A black moulded belt round a robot's waist has a lit emblem in front. Design the window that closes the opening and carries the lamp board.

- Opening: 60 × 34 mm with 6 mm corners, in a 3.5 mm wall. The belt's outer face is curved there, at about 214 mm from the robot's upright axis. It is curved in height too: about 217 mm at the opening's lower edge and 213 mm at the upper.
- The window's face should follow the belt's, without a step, since it is wiped daily.
- Lamp board: 80 × 24 mm, a few grams, with holes 70 mm apart. Its front lies 193 mm from the axis, level with the opening's middle.
- Blue lamps on the board must shine through; the board itself should not be seen clearly.
- Fitted from inside the belt before this goes on the robot.
- 40 a year.

The window must pass light, follow a curve and hold a board. At 40 a year a printed part in tinted clear resin does all three; a flat cut sheet would leave a step in the curved belt.

The middle is 59.6 × 33.6 mm, 0.2 mm clear all round, and its face takes the belt's own curve. Behind the wall lies a flange of 82 × 37 mm, nearly 2 mm thick, set back 0.15 mm for adhesive. Most of the bond is at the two ends, where it overlaps the wall by 11 mm.

Two 8 mm bosses, 70 mm apart, reach back to the board. Each has a 2.4 mm hole, 10 mm deep, for a 2.9 mm tapping screw, with 2.8 mm of wall round it. The bosses are 13.3 mm long, so that their whole ends run into the curved flange, without coming through its front. At 12.5 mm only about half of each end would. That is enough to carry a board of a few grams, but driving the screws twists the bosses, and the brittle resin could crack from the wedge, up to 0.7 mm open, under the other half.

CAD program (FreeCAD, mm):

```python
"""Logo window. Flush in the belt, with a flange that is bonded behind it.

The origin is on the robot's upright axis, at the floor; Z is up, the front is -Y, and the opening's middle is at z = 426.
"""

import FreeCAD as App
import Part
from FreeCAD import Vector

WALL = 3.5
GAP = 0.4  # between printed and cut pieces
BOND = 0.15  # glue line under a trim
BELT = ((240, 350), (234, 366), (218, 405), (213, 438), (215, 462), (223, 480), (231, 496))
LOGO_Z, LOGO_WINDOW = 426, (60, 34, 6)
LOGO_BOARD_Y = 193
LOGO_SCREWS = [(-35, 0), (35, 0)]


def pegs(spots, d, depth):
    """Cylinders that reach forward from the lamp board's plane: holes, or pegs."""
    return [Part.makeCylinder(d / 2, depth, Vector(x, -LOGO_BOARD_Y, LOGO_Z + z), Vector(0, -1, 0)) for x, z in spots]


def block(width, height, corner):
    """A rounded rectangle around the opening's middle, extruded forward from y = -190."""
    box = Part.makeBox(width, 40, height, Vector(-width / 2, -230, LOGO_Z - height / 2))
    return box.makeFillet(corner, [e for e in box.Edges if e.BoundBox.YLength > 39])


def outline(rows, inset=0):
    """The smooth line through rows of (radius, height), moved inward by inset."""
    curve = Part.BSplineCurve()
    curve.interpolate([Vector(r, 0, z) for r, z in rows])
    line = curve.toShape()
    if not inset:
        return line
    first, last = line.FirstParameter, line.LastParameter
    points = []
    for k in range(31):
        u = first + (last - first) * k / 30
        t = line.tangentAt(u)
        points.append(line.valueAt(u) + Vector(-t.z, 0, t.x) * inset)
    curve = Part.BSplineCurve()
    curve.interpolate(Points=points, InitialTangent=line.tangentAt(first), FinalTangent=line.tangentAt(last))
    return curve.toShape()


def turned(rows, inset=0):
    """The solid that an outline sweeps about the upright axis."""
    line = outline(rows, inset)
    start, end = line.valueAt(line.FirstParameter), line.valueAt(line.LastParameter)
    rest = Part.makePolygon([end, Vector(0, 0, end.z), Vector(0, 0, start.z), start])
    profile = Part.Face(Part.Wire([line] + rest.Edges))
    return profile.revolve(Vector(0, 0, 0), Vector(0, 0, 1), 360)


width, height, corner = LOGO_WINDOW
flange = block(width + 22, height + 3, corner).common(turned(BELT, WALL + BOND))

window = block(width - GAP, height - GAP, corner).common(turned(BELT))
window = window.fuse(flange).removeSplitter()
window = window.cut(turned(BELT, WALL + 2))
# bosses for the lamp board
# their whole ends run into the curved flange, but not through its front
window = window.multiFuse(pegs(LOGO_SCREWS, 8, 13.3)).removeSplitter()
window = window.cut(pegs(LOGO_SCREWS, 2.4, 10))

result = window
Part.show(result)
```
